A label applicator stands on two fixed 16 mm rods on a labelling machine. Two of these arms, 103 mm apart along the rods, join its upright plate to them.

- Datum: the plate's front face. The rod axes lie 34.5 and 106.5 mm in front of it; their spacing may be off by 0.1 mm.
- The plate is 8 mm thick. Level with the rods it has two 6.6 mm holes, 30 mm apart. Two 5 mm dowels, 38 mm apart and 10 mm higher, stand out 6 mm.
- Both arms' bores must line up when fitted.
- Loosened, the arm slides along the rods; a hex key locks it from above.
- Load per arm: 60 N along the rods, 283 N up or down and 125 N sideways, plus half the unit's 5 kg.
- Dusty packing hall, with the odd splash. The unit is lifted by hand, so weight counts.
- 400 a year.

Two bores and a lock on one of them suit a block milled from 50 x 32 mm 6061 bar, 126 mm long. Only the outer bore clamps: it is 16.1 mm, with a 1 mm slit sawn to the free end and two M5 screws across it. The inner bore is 16.3 mm and takes up the error in the rods' spacing.

Holding 60 N at a friction of 0.15 needs 0.4 kN of grip. An M5 screw at 4 N m pulls about 4 kN, so there is enough left after springing the jaws shut.

Two M6 threads, 14 mm deep, take the plate's bolts. The dowel holes are reamed to 5.03 mm, because they set the line of the bores. A pocket of 44 x 50 mm, 29 mm deep, is milled from below between the bores. It removes about 170 g and leaves 3 mm of roof and side walls.

The part in CadQuery (millimetres):

```python
"""Clamp arm. Origin in the middle of the face that butts on the plate."""

import cadquery as cq

PITCH = {3: 0.5, 4: 0.7, 5: 0.8, 6: 1.0}
CLEARANCE = {3: 3.4, 4: 4.5, 5: 5.5, 6: 6.6}
RUN_OUT = 3  # pitches of tap drill under a blind thread
LEAD, SMALL_LEAD = 0.5, 0.3  # lead-in chamfers of bores and spigots, and of small or short seats
ARM_W = 50
ARM_H = 32
ARM_L = 126
HOST_ROD, HOST_FIRST, HOST_PITCH = 16, 34.5, 72  # the labeller's two carrying rods
HOST_PLAYS = [0.3, 0.1]  # the inner bore takes up the error of the rods' pitch, and the screws draw the slit one shut
ARM_SLIT = 1
ARM_SCREW_X, ARM_SCREW_Y, ARM_SINK_D, ARM_SINK = 15.5, 120, 10, 5.3
ARM_BOLT_X, ARM_BOLT_DEEP = 15, 14
ARM_DOWEL = 5
ARM_DOWEL_DEEP = 8
ARM_DOWEL_PLAY = 0.03
ARM_DOWEL_X, ARM_DOWEL_Z = 19, 10  # two dowels in reamed holes keep each arm's bores in line with the other's
ARM_POCKET_W, ARM_POCKET_L, ARM_POCKET_DEEP, ARM_POCKET_R = 44, 50, 29, 6.5  # in the underside
HOST_YS = [-HOST_FIRST, -HOST_FIRST - HOST_PITCH]


def tap_drill(m):
    return round(m - PITCH[m], 2)


def drill_depth(m, thread):
    return thread + RUN_OUT * PITCH[m]


screws = [(i * ARM_SCREW_X, -ARM_SCREW_Y) for i in (-1, 1)]
bolts = [(i * ARM_BOLT_X, 0) for i in (-1, 1)]
dowels = [(i * ARM_DOWEL_X, ARM_DOWEL_Z) for i in (-1, 1)]
dowel_d = ARM_DOWEL + ARM_DOWEL_PLAY

arm = cq.Workplane("XY", origin=(0, -ARM_L, 0)).box(ARM_W, ARM_L, ARM_H, centered=(True, False, True))

# rod bores
for y, play in zip(HOST_YS, HOST_PLAYS):
    arm = arm.faces(">X").workplane(origin=(0, y, 0)).hole(HOST_ROD + play)
arm = arm.faces("<X or >X").edges("%CIRCLE").chamfer(LEAD)

# clamping slit
slit = cq.Workplane("XY", origin=(0, HOST_YS[1] - ARM_L, 0)).box(
    ARM_W, ARM_L, ARM_SLIT, centered=(True, False, True)
)
arm = arm.cut(slit)

# clamping screws
arm = (
    arm.faces(">Z").workplane(origin=(0, 0, 0)).pushPoints(screws)
    .cboreHole(CLEARANCE[5], ARM_SINK_D, ARM_SINK, depth=ARM_H / 2)
    .faces(">Z").workplane(origin=(0, 0, 0)).pushPoints(screws)
    .hole(5)  # M5 in the lower jaw
)

# bolts and dowels in the face on the plate
arm = (
    arm.faces(">Y").workplane(origin=(0, 0, 0)).pushPoints(bolts)
    .hole(6, ARM_BOLT_DEEP)
    .faces(">Y").workplane(origin=(0, 0, 0)).pushPoints(bolts)
    .hole(tap_drill(6), drill_depth(6, ARM_BOLT_DEEP))
    .faces(">Y").workplane(origin=(0, 0, 0)).pushPoints(dowels)
    .cskHole(dowel_d, dowel_d + 2 * SMALL_LEAD, 90, depth=ARM_DOWEL_DEEP)
)

# pocket
pocket = (
    cq.Workplane("XY", origin=(0, sum(HOST_YS) / 2, -ARM_H / 2))
    .rect(ARM_POCKET_W, ARM_POCKET_L)
    .extrude(ARM_POCKET_DEEP)
    .edges("|Z")
    .fillet(ARM_POCKET_R)
)
result = arm.cut(pocket)
```
